Please design one gear of a three-speed sliding cluster; 120 a year. It rides on a 50 mm sleeve with a 14 x 9 mm key. Taking the side face of the cluster's middle gear as zero, a circlip on the sleeve stands at 18 mm, and the gear must fill that space without play.

To engage, the cluster slides away from the middle gear, so the circlip side enters first. The partner has 40 teeth, module 3, 20 degrees, is 16 mm wide and sits at 105 mm centres. On the side that this gear enters, its teeth are pointed like a roof, by a 90 degree vee 4.6 mm deep along each gap. The operator shifts by hand with the machine at rest, and the teeth seldom line up. The motor gives 4 kW, and this gear then turns at 514 rpm. Pumped oil falls on the mesh.

Centres of 105 mm at module 3 make 70 teeth together, so this gear has 30. Its torque is 4000 W / 53.8 rad/s = 74 N m, or 1.65 kN at the 45 mm pitch radius.

The teeth are 16 mm wide like the partner's. That gives roughly 95 MPa at the root, and about 225 MPa if the shaped ends are not counted: this gear's lie at one end of the mesh and the partner's at the other, which leaves 6.8 mm. A 62 mm hub adds 2 mm to fill the 18 mm up to the middle gear.

Shifting at rest is the real problem, since flat tooth ends would stop against each other. The ends on the circlip side are therefore pointed like a roof, by a 90 degree vee 4.6 mm deep along each gap, so they slip past the partner's, which are pointed alike.

It is 42CrMo4, turned, keyed and hobbed. The teeth are induction hardened against the knocks of shifting, and the bore is ground for a close fit on the sleeve.

The model, in build123d:

```python
"""Sliding gear 30. Its pointed face, against the circlip, is z = 0; its hub ends at z = 18, against the middle gear."""

import math
from typing import NamedTuple
from build123d import *

X, Y, Z = Vector(1, 0, 0), Vector(0, 1, 0), Vector(0, 0, 1)
SIDES = (-1, 1)
BACKLASH = 0.08
LEAD_IN = 0.6
KEYWAY_R = 0.6
HUB_ROOT = 1
ARBOR_D = 27


class Gear(NamedTuple):
    module: float
    teeth: int
    width: float
    bore: float
    hub: float = 0


SLIDING = [Gear(3, 26, 16, 50, 2), Gear(3, 35, 16, 50), Gear(3, 30, 16, 50, 2)]
FIXED = [Gear(3, 44, 16, 35, 38), Gear(3, 35, 16, 35, 38), Gear(3, 40, 16, 35, 49.5)]
POINT_DEPTH = 4.6      # the ends of teeth that slide into mesh are pointed like a roof, by a 90 degree vee so deep along each gap
POINTED = dict(zip([*SLIDING, *FIXED], [[0], [0, 1], [0], [1], [0, 1], [0]]))      # at a gear's lower (0) or upper (1) face
CUT = Mode.SUBTRACT


def sin(angle):
    return math.sin(math.radians(angle))


def cos(angle):
    return math.cos(math.radians(angle))


def polar(r, angle):
    return r * cos(angle), r * sin(angle)


def rounds(d, length, way, *places, mode=Mode.ADD):
    """Bosses or bores of one size, each running from its place along way."""
    add([Solid.make_cylinder(d / 2, length, Plane(Vector(p), z_dir=way)) for p in places], mode=mode)


def bores(d, length, way, *places):
    rounds(d, length, way, *places, mode=CUT)


def outline(points, plane=Plane.XY):
    """A flat face through corners (u, v) or (u, v, radius)."""
    face = Face(Wire.make_polygon([p[:2] for p in points]))
    for p in points:
        if len(p) == 3:
            face = face.fillet_2d(p[2], [face.vertices().sort_by_distance((*p[:2], 0))[0]])
    return face.transform_shape(plane.reverse_transform)


def prism(points, way, span, mode=Mode.ADD):
    """An outline extruded over span: in (y, z) along X, in (x, z) along Y, in (x, y) along Z."""
    plane = Plane.YZ if way == X else Plane.XZ if way == Y else Plane.XY
    extrude(outline(points, plane).translate(way * span[0]), span[1] - span[0], way, mode=mode)


def turned(profile, at=Location(), mode=Mode.ADD):
    """A profile of (radius, z) corners revolved about z."""
    add(Solid.revolve(outline(profile, Plane.XZ), 360, Axis.Z).moved(at), mode=mode)


def eased_bore(d, z0, z1):
    """A bore with a chamfer at each mouth."""
    turned([(0, z0), (d / 2 + LEAD_IN, z0), (d / 2, z0 + LEAD_IN), (d / 2, z1 - LEAD_IN), (d / 2 + LEAD_IN, z1), (0, z1)], mode=CUT)


KEYS = {17: (5, 5, 3, 2.3), 22: (6, 6, 3.5, 2.8), 30: (8, 7, 4, 3.3), 38: (10, 8, 5, 3.3), 44: (12, 8, 5, 3.3), 50: (14, 9, 5.5, 3.8), 58: (16, 10, 6, 4.3)}


def key_size(d):
    if d == ARBOR_D:
        return 7, 7, 5, 2.8      # DIN 138, for cutters
    return KEYS[min(k for k in KEYS if round(d) <= k)]


def keyway_outline(d):
    width, _, _, depth = key_size(d)
    return [(0, -width / 2), (d / 2 + depth, -width / 2, KEYWAY_R), (d / 2 + depth, width / 2, KEYWAY_R), (0, width / 2)]


def keyed_bore(d, z0, z1):
    bores(d, z1 - z0, Z, (0, 0, z0))
    prism(keyway_outline(d), Z, (z0, z1), CUT)


def gear_hub(d, face, end):
    """A hub on a gear's face, with a fillet at its root."""
    toe = d / 2 + 1.5 * HUB_ROOT
    turned([(0, face - 1), (toe, face - 1), (toe, face), (d / 2, face, HUB_ROOT), (d / 2, end), (0, end)])


def half_tooth(module, teeth, r, backlash):
    """Half the angle that a 20 degree involute tooth fills at radius r."""
    base, inv = module * teeth / 2 * cos(20), lambda a: math.tan(a) - a
    return math.degrees((math.pi * module / 2 - backlash) / (module * teeth) + inv(math.radians(20)) - inv(math.acos(min(base / r, 1))))


def teeth_wire(module, teeth, backlash, turn=0.0, z=0.0):
    """The outline of a gear, with a tooth on x."""
    pitch_r = module * teeth / 2
    tip, root = pitch_r + module, pitch_r - 1.25 * module
    start = max(pitch_r * cos(20), root)
    flank = [(r, half_tooth(module, teeth, r, backlash)) for r in (start + (tip - start) * f for f in (0, 0.12, 0.35, 0.65, 1))]
    edges = []
    for k in range(teeth):
        at = lambda r, a: Vector(*polar(r, turn + k * 360 / teeth + a), z)
        foot, top = flank[0][1], flank[-1][1]
        edges += [Edge.make_spline([at(r, -a) for r, a in flank]), Edge.make_three_point_arc(at(tip, -top), at(tip, 0), at(tip, top)),
                  Edge.make_spline([at(r, a) for r, a in reversed(flank)]),
                  Edge.make_three_point_arc(at(root, foot), at(root, 180 / teeth), at(root, 360 / teeth - foot))]
        if start > root:
            edges += [Edge.make_line(at(root, -foot), at(start, -foot)), Edge.make_line(at(start, foot), at(root, foot))]
    return Wire(edges)


def spur_teeth(module, teeth, z0, z1, turn=0.0):
    extrude(Face(teeth_wire(module, teeth, BACKLASH, turn, z0)), z1 - z0, Z)


def point_run(gear):
    """The radii between which the tip of the cutter that points the teeth runs."""
    r = gear.module * gear.teeth / 2
    return r + gear.module + POINT_DEPTH + 1, r - gear.module


def pointed_ends(gear, turn, end):
    """Points the teeth at the gear's lower (0) or upper (1) face."""
    (start, stop), out, half = point_run(gear), Z * SIDES[end], POINT_DEPTH + 1
    tip = X * stop + Z * end * gear.width - out * POINT_DEPTH
    left, right = (tip + (out + Y * side) * half for side in SIDES)
    vee = Solid.extrude(Face(Wire.make_polygon([tip, left, right])), X * (start - stop))
    cutter = vee + Solid.revolve(Face(Wire.make_polygon([tip, tip + out * half, right])), 180, Axis(tip, Z))
    add([cutter.rotate(Axis.Z, turn + (k + 0.5) * 360 / gear.teeth) for k in range(gear.teeth)], mode=CUT)


gear = SLIDING[2]
turn = 0.0

with BuildPart() as part:
    spur_teeth(gear.module, gear.teeth, 0, gear.width, turn)
    if gear.hub:
        gear_hub(gear.bore + 12, gear.width, gear.width + gear.hub)
    keyed_bore(gear.bore, 0, gear.width + gear.hub)
    eased_bore(gear.bore, 0, gear.width + gear.hub)
    for end in POINTED.get(gear, ()):
        pointed_ends(gear, turn, end)

result = part.part
```
